Inside a robot's head, one piece has to tie the nodding servo to the face. The origin is on the nodding axis; x is left, y back, z up.

- Servo: case from x −17 to 18, y ±12.5, z −10 to 35. M2.5 threads in its face at x = −17, at y ±9, z 16 and 31.
- Neck clevis: the inner face of its cheek is at x = −23. An M4 shoulder screw on the axis joins it to this piece. A fixed screw head of 7, 17.5 below the axis, is there to stop the nod just beyond 20° each way.
- Face: four M3 threads facing back, at y = −44, x ±40, z 13 and x ±32, z 81. A lead to the eyes crosses that plane at x 0, z 47.
- Load: the head, 0.8 kg, and 1.3 N m at the stops.
- 40 a year.

Servo and face lie in planes at right angles, so the piece is a leg beside the servo and a cross plate behind the face. Printed in PA12 it comes out whole, with no bending or joining.

The leg is 5 thick, from x = −22 to −17, which leaves 1 mm to the clevis. It widens forward to meet the plate over most of its height. A 3 mm shelf above the axis, at z = 22 to 25, braces the corner between them. The plate is 3 thick, with four 3.4 holes for the face and a window of 34 × 36 for the eyes' lead.

A notch, 8 wide, sweeps 20° to each side at a radius of 17.5. The 7 mm head has half a millimetre of play in it and stops the nod 1.6° beyond the range. There 1.3 N m is only 74 N, so nylon can take it. The pivot screw would wear a thread in nylon, so the leg gets a 5 mm hole for an M4 insert. The servo's screw heads are sunk 2.7, clear of the clevis.

CAD program (build123d, mm):

```python
"""Head frame."""

from build123d import *

Y = Vector(0, 1, 0)
SIDES = (1, -1)  # the robot's left (+x) and right; also back (+y) and front
CLEAR = {2.5: 2.9, 3: 3.4, 4: 4.5, 5: 5.5, 6: 6.6, 8: 9.0}
INSERT_HOLE = {3: 4, 4: 5}
SERVO_HOLES = [(x, s * 9) for x in (16, 31) for s in SIDES]
HINGE_STOP = 17.5
STOP_SLOT = 8
LEG_END = 20
TILT_NOTCH = (-20, 20)
LEG_IN, LEG_OUT, LEG_HALF = -17, -22, 13
FRAME_Y, HEAD_FRAME_T, FACE_SCREWS = -44, 3, [(s * x, z) for x, z in ((40, 13), (32, 81)) for s in SIDES]


def spot(at, way, x_dir=None):
    """A place whose z points along way."""
    return Plane(at, x_dir=x_dir, z_dir=way).location


def rod(at, way, d, length):
    return Solid.make_cylinder(d / 2, length, Plane(at, z_dir=way))


def turned(*points):
    """A solid of revolution about z from its half section, in (diameter, z)."""
    with BuildPart() as part:
        with BuildSketch(Plane.XZ):
            with BuildLine():
                Polyline([(d / 2, z) for d, z in points], close=True)
            make_face()
        revolve(axis=Axis.Z)
    return part.solid()


def counterbored(d, head, seat_z, start=-1):
    """A screw's hole up through a boss: d as far as the head's seat, and wide enough for the head from there out."""
    return turned((0, start), (d, start), (d, seat_z), (head, seat_z), (head, 100), (0, 100))


def cut(*tools):
    """Takes the tools off the piece that is being built."""
    add(list(tools), mode=Mode.SUBTRACT, clean=False)


SERVO_BACK = [(-y, LEG_OUT, x) for x, y in SERVO_HOLES]
SERVO_SEAT, SERVO_SEAT_D = 2.7, 5


def servo_leg_holes():
    return [spot(Vector(p) + Y * SERVO_SEAT, -Y) * counterbored(CLEAR[2.5], SERVO_SEAT_D, 0, SERVO_SEAT + LEG_OUT - LEG_IN) for p in SERVO_BACK]


def stop_notch(start, end):
    """The notch in a servo's leg in which the clevis's stop screw runs; its angles count from straight down, toward +x."""
    with BuildPart() as notch:
        with BuildSketch(Plane.XZ.offset(-LEG_OUT)):
            with BuildLine():
                path = CenterArc((0, 0), HINGE_STOP, start - 90, end - start)
            SlotArc(path, STOP_SLOT)
        extrude(amount=LEG_OUT - LEG_IN)
    return notch.part


# Carries the tilt servo on a leg, whose notch stops the tilt both ways, and the face on a cross plate
with BuildPart() as frame:
    with BuildSketch(Plane.XZ.offset(-FRAME_Y)) as plate:
        (x0, z0), (x1, z1) = FACE_SCREWS[0], FACE_SCREWS[2]
        Polygon((-x0 - 6, z0 - 6), (x0 + 6, z0 - 6), (x1 + 6, z1 + 6), (-x1 - 6, z1 + 6), align=None)
        fillet(plate.vertices(), 5)
        with Locations((3, 56)):
            RectangleRounded(34, 36, 6, mode=Mode.SUBTRACT)
        with Locations(*FACE_SCREWS):
            Circle(CLEAR[3] / 2, mode=Mode.SUBTRACT)
    extrude(amount=-HEAD_FRAME_T)
    with BuildSketch(Plane.YZ.offset(LEG_OUT)):
        Polygon((-LEG_HALF, -11), (LEG_HALF, -11), (LEG_HALF, 40), (FRAME_Y + 2, 76), (FRAME_Y + 2, 9), (-LEG_HALF - 8, 9), align=None)
        Circle(LEG_END)
    extrude(amount=LEG_IN - LEG_OUT)
    with BuildSketch(Plane.XY.offset(22)):
        Polygon((LEG_IN, FRAME_Y + 2), (36, FRAME_Y + 2), (LEG_IN + 10, -15), (LEG_IN, -15), align=None)
    extrude(amount=HEAD_FRAME_T)
    with Locations(Rot(0, 0, -90)):
        cut(*servo_leg_holes(), rod((0, LEG_OUT, 0), Y, INSERT_HOLE[4], LEG_IN - LEG_OUT), stop_notch(*TILT_NOTCH))

result = frame.part
```
